- Supports the idle shaft of a target-lifting arm inside a sealed box; 400 a year.
- Datum: the shaft's axis and the wall's inner face. x up, y ahead, z inwards.
- Wall: 2.5 mm sheet, flat only to y = 31. M6 × 16 screws come from outside through 5.5 mm, at x and y = −52 and 20. Rain must not get in.
- Shaft: a 19.9 mm collar with an O-ring at z = 5, up to z = 12; then 15 mm for two 6002 bearings (32 × 9 mm).
- A vane turns at z = 42. Its switch needs a face 12 mm below it, with M5 screws at (−13.9, −38.7) and (−39.1, −12.9).
- Load, 43 mm outside the wall: about 100 N across the shaft in use, and 425 N for an instant if the carriage under the box hits its end stop.

The vane sets the length: its switch needs a face at 42 − 12 = 30 mm. Two bearings fill the inner 18 mm, which leaves 12 mm for the sealed collar: 11 mm of 20 mm bore, then 1 mm at 27 mm, clear of the bearing's inner ring.

With bearing middles 9 mm apart, the outer one carries 100 × (43 + 25.5) / 9 = 760 N in use; a 6002 bears 2.8 kN at rest. The end-stop blow gives 3.2 kN, so the bearings are checked after one.

I mill and bore it from 6061, 92 × 92 mm. The block sits 16 mm off the axis both ways; centred, it would reach y = 46, past the flat wall. The bearing seat is 31.99 mm, a light press fit. An M6 thread beside it takes a washer that keeps the outer rings.

A groove 3 mm wide and 1.5 mm deep holds a 2 mm O-ring against the wall. It runs outside the four M6 threads, which are blind, so water along a screw gets no further. Tapered mouths lead in the shaft's O-ring and the bearings.

The model, in CadQuery:

```python
"""Bearing housing."""

from math import radians, tan
import cadquery as cq

SIDES = (1, -1)
SWING = 88.5
PAD = 92
PAD_OFF = -16
PAD_PITCH = 72
PAD_TAP, PAD_SEAL_R, PAD_GROOVE = 16, 6, (3, 1.5)  # blind screw holes inside the groove for an O-ring 100 x 2
HOUSING_L = 30
LIFT_BEARING = (32, 9)
COLLAR_D = 20
VANE_SWITCH = cq.Location((0, 0, 0), (0, 0, 1), SWING / 2 - 180) * cq.Location((37, 0, 0))
VANE_SWITCH_PITCH = 36
VANE_SWITCH_TAP = 13
LIFT_SEAT, LIFT_RELIEF, LEAD_ANGLE, SEAL_LEAD, SEAT_LEAD = LIFT_BEARING[0] - 0.01, 27, 30, 1.5, 0.8
KEEPER = (-23, 0)

PAD_SCREWS = [(PAD_OFF + a * PAD_PITCH / 2, PAD_OFF + b * PAD_PITCH / 2) for a in SIDES for b in SIDES]


def pad(size, radius, thickness):
    """A square plate with round corners, centred on the pad."""
    return (
        cq.Workplane("XY", origin=(PAD_OFF, PAD_OFF, 0))
        .rect(size, size)
        .extrude(thickness)
        .edges("|Z")
        .fillet(radius)
    )


def seal_track(grow, deep):
    return pad(PAD_PITCH + 2 * (PAD_SEAL_R + grow), PAD_SEAL_R + grow, deep)


def sealed_pad(thickness):
    wide, deep = PAD_GROOVE
    groove = seal_track(wide / 2, deep).cut(seal_track(-wide / 2, deep))
    screws = cq.Workplane("XY").pushPoints(PAD_SCREWS).circle(6 / 2).extrude(PAD_TAP)
    return pad(PAD, 6, thickness).cut(groove).cut(screws)


VANE_SWITCH_SCREWS = [
    (VANE_SWITCH * cq.Location((0, s * VANE_SWITCH_PITCH / 2, 0))).toTuple()[0][:2] for s in SIDES
]

# lead-ins for the O-ring and the bearings
lead = tan(radians(LEAD_ANGLE))
seat_z = HOUSING_L - 2 * LIFT_BEARING[1]  # two 6002 bearings
bore = (
    cq.Workplane("XZ")
    .polyline(
        [
            (0, 0),
            (COLLAR_D / 2 + SEAL_LEAD * lead, 0),
            (COLLAR_D / 2, SEAL_LEAD),
            (COLLAR_D / 2, seat_z - 1),
            (LIFT_RELIEF / 2, seat_z - 1),
            (LIFT_RELIEF / 2, seat_z),
            (LIFT_SEAT / 2, seat_z),
            (LIFT_SEAT / 2, HOUSING_L - SEAT_LEAD),
            (LIFT_SEAT / 2 + SEAT_LEAD * lead, HOUSING_L),
            (0, HOUSING_L),
        ]
    )
    .close()
    .revolve(360, (0, 0, 0), (0, 1, 0))
)

top = cq.Workplane("XY", origin=(0, 0, HOUSING_L))
switch_screws = top.pushPoints(VANE_SWITCH_SCREWS).circle(5 / 2).extrude(-VANE_SWITCH_TAP)
keeper_screw = top.pushPoints([KEEPER]).circle(6 / 2).extrude(-PAD_TAP)

result = sealed_pad(HOUSING_L).cut(bore).cut(switch_screws).cut(keeper_screw)
```
